This is the middle body of a servo motor, 400 a year. Positions run rearwards from the motor's mounting face. At 8 mm a front flange, 100 mm square, joins it with a 77.5 mm spigot 6 mm long that carries an O-ring of 75 x 1.5, four M4 screws on an 85 mm circle at 45 degrees, and two 5 mm guide pins that reach 38 mm in, at 44.5 mm radius, 20 and 200 degrees. Right behind that flange, M8 mounting bolts on a 115 mm circle need room for heads and key. A stator of 79.9 mm diameter is bonded in from 26 to 54 mm and clocked by an M4 screw from below at 40 mm, set in thread sealant. At 73 mm a rear shield follows: an 82 mm spigot 5 mm long, an O-ring of 82 x 1.5, four M4 screws at (±40.5, ±27.5) and a 3 mm dowel at (36, -36). The rear bearing pushes sideways with 320 N. Dust and splashes stay out.

At 400 a year a casting die doesn't pay, so I saw the body from an extruded aluminium profile, 95 mm square, and leave its flats as they come. Both registers and the stator's seat are bored in one chucking, since they set the air gap. The 80 mm bore leaves 7.5 mm of wall at the flats, plenty for 320 N.

The front bore stays at 77.5 mm up to the stator, which gives a 1.25 mm shoulder to bond against. The rear O-ring lies in a corner groove 1.15 mm deep round the register's mouth.

Behind the flange the corners are turned to 110 mm, running out with R10. A recess of 10 mm radius on each bolt axis, ending at 47 mm, takes the M8 head and its key. The guide pins get 5.2 mm holes, 39 mm deep, so that they steer while the spigot centres.

The part in CadQuery (millimetres):

```python
"""Housing."""

import cadquery as cq
from math import acos, cos, degrees, hypot, radians, sin, tan

EDGE, LEAD_IN, DRILL_POINT = 0.3, 0.5, 140
ORING_DEPTH = 1.15
ORING_WIDTH = 2.1
PITCH = {2.5: 0.45, 3: 0.5, 4: 0.7, 5: 0.8}
CORNER_ANGLES = (45, 135, 225, 315)


def polar(r, angle):
    return r * cos(radians(angle)), r * sin(radians(angle))


FLANGE_T = 8
FLANGE_D = 131
BOLT_PCD = 115
BODY, BODY_D = 95, 119.5
HOUSING_L = 73
RELIEF_D, RELIEF_END, RELIEF_R = 110, 49, 10
RECESS_R, RECESS_END = 10, 37
RELIEF_SWEEP = degrees(acos(1 - (BODY_D - RELIEF_D) / 2 / RELIEF_R))
RELIEF_TOP = RELIEF_END + RELIEF_R * sin(radians(RELIEF_SWEEP))
STATOR_D = 80
SHEET_T, SHEETS, STACK_Z = 0.5, 56, 26
STACK_L = SHEETS * SHEET_T
STACK_MIDDLE = STACK_Z + STACK_L / 2
FRONT_REGISTER_D = 77.5
FLANGE_SCREW_PCD = 85
FLANGE_M = 4
FLANGE_TAP = 11.5
FLANGE_DRILL = 14
GUIDE_D, GUIDE_L, GUIDE_DEPTH, GUIDE_PLAY, GUIDE_ROOM, GUIDE_AT, GUIDE_ANGLES = 5, 45, 7, 0.2, 1, 44.5, (20, 200)
GUIDE_HOLE_L = GUIDE_L - GUIDE_DEPTH + GUIDE_ROOM
BOLT_POINTS = [polar(BOLT_PCD / 2, a) for a in CORNER_ANGLES]
FLANGE_SCREW_POINTS = [polar(FLANGE_SCREW_PCD / 2, a) for a in CORNER_ANGLES]
GUIDE_POINTS = [polar(GUIDE_AT, a) for a in GUIDE_ANGLES]
REGISTER_D, SPIGOT_L = 82, 5
TIE_M = 4
TIE_X = 40.5
TIE_Y = 27.5
TIE_TAP = 10.5
TIE_DRILL = 13
DOWEL_D = 3
DOWEL_DEPTH = 5
DOWEL_AT = (36, -36)
DOWEL_PRESS = -0.02
REAM_STOCK = 0.2
REAM_ROOM = 1
SET_SCREW_M = 4
TIE_POINTS = [(i * TIE_X, j * TIE_Y) for i in (-1, 1) for j in (-1, 1)]


def corners(points):
    """A turned outline with its chamfers worked out, as (diameter, z)."""
    out = []
    for k, (d, z, *size) in enumerate(points):
        if not size:
            out.append((d, z))
            continue
        for d2, z2, *_ in (points[k - 1], points[(k + 1) % len(points)]):
            share = size[0] / hypot((d2 - d) / 2, z2 - z)
            out.append((d + (d2 - d) * share, z + (z2 - z) * share))
    return out


def turned(points):
    outline = [(d / 2, z) for d, z in corners(points)]
    return cq.Workplane("XZ").polyline(outline).close().revolve(360, (0, 0), (0, 1))


def blind_hole(d, depth, core, core_depth):
    """Goes down from z = 0: tapped or reamed to d, below that the drilled core and the drill's point."""
    return turned([(0, 0), (d + 2 * EDGE, 0), (d, -EDGE), (d, -depth), (core, -depth), (core, -core_depth), (0, -core_depth - core / 2 / tan(radians(DRILL_POINT / 2)))])


def tapped_hole(m, tapped, drilled):
    return blind_hole(m, tapped, m - PITCH[m], drilled)


def dowel_hole(fit, d=DOWEL_D, depth=DOWEL_DEPTH):
    return blind_hole(d + fit, depth, d - REAM_STOCK, depth + REAM_ROOM)


def guide_hole(d=GUIDE_D + GUIDE_PLAY, depth=GUIDE_HOLE_L):
    return turned([(0, 0), (d + 2 * EDGE, 0), (d, -EDGE), (d, -depth), (0, -depth - d / 2 / tan(radians(DRILL_POINT / 2)))])


HOUSING_BORE = [
    (REGISTER_D + 2 * ORING_WIDTH, HOUSING_L), (REGISTER_D + 2 * ORING_WIDTH, HOUSING_L - ORING_DEPTH),
    (REGISTER_D, HOUSING_L - ORING_DEPTH, EDGE), (REGISTER_D, HOUSING_L - SPIGOT_L - LEAD_IN),
    (STATOR_D, HOUSING_L - SPIGOT_L - LEAD_IN, LEAD_IN), (STATOR_D, STACK_Z), (FRONT_REGISTER_D, STACK_Z)]


def bolt_recess():
    """Room for a bolt's head and its key, about the bolt's axis."""
    return (
        cq.Workplane("XZ")
        .lineTo(RECESS_R, 0)
        .lineTo(RECESS_R, RECESS_END)
        .tangentArcPoint((0, RECESS_END + RECESS_R), relative=False)
        .close()
        .revolve(360, (0, 0), (0, 1))
    )


def cut_at(body, tool, points, z=0):
    for x, y in points:
        body = body.cut(tool.translate((x, y, z)))
    return body


housing = (
    cq.Workplane("XY", origin=(0, 0, FLANGE_T))
    .circle(BODY_D / 2)
    .extrude(HOUSING_L - FLANGE_T)
    .intersect(
        cq.Workplane("XY", origin=(0, 0, FLANGE_T))
        .rect(BODY, BODY)
        .extrude(HOUSING_L - FLANGE_T)
    )
    .faces(">Z")
    .edges()
    .chamfer(EDGE)
)
relief = (
    cq.Workplane("XZ")
    .moveTo(BODY_D / 2, RELIEF_TOP)
    .lineTo(FLANGE_D / 2, RELIEF_TOP)
    .lineTo(FLANGE_D / 2, 0)
    .lineTo(RELIEF_D / 2, 0)
    .lineTo(RELIEF_D / 2, RELIEF_END)
    .tangentArcPoint((BODY_D / 2, RELIEF_TOP), relative=False)
    .close()
    .revolve(360, (0, 0), (0, 1))
)
housing = housing.cut(relief)
housing = cut_at(housing, bolt_recess(), BOLT_POINTS)

# seats for flange, stator and rear shield, and the holes for their screws and pins
mouth = [(FRONT_REGISTER_D, FLANGE_T + LEAD_IN), (FRONT_REGISTER_D + 2 * LEAD_IN, FLANGE_T)]
housing = housing.cut(turned([(0, HOUSING_L), *HOUSING_BORE, *mouth, (0, FLANGE_T)]))
flange_hole = tapped_hole(FLANGE_M, FLANGE_TAP, FLANGE_DRILL).rotate((0, 0, 0), (1, 0, 0), 180)
housing = cut_at(housing, flange_hole, FLANGE_SCREW_POINTS, FLANGE_T)
housing = cut_at(housing, guide_hole().rotate((0, 0, 0), (1, 0, 0), 180), GUIDE_POINTS, FLANGE_T)
housing = cut_at(housing, tapped_hole(TIE_M, TIE_TAP, TIE_DRILL), TIE_POINTS, HOUSING_L)
housing = cut_at(housing, dowel_hole(DOWEL_PRESS), [DOWEL_AT], HOUSING_L)
housing = housing.cut(
    cq.Workplane("XZ", origin=(0, 0, STACK_MIDDLE)).circle(SET_SCREW_M / 2).extrude(BODY / 2)
)

result = housing
```
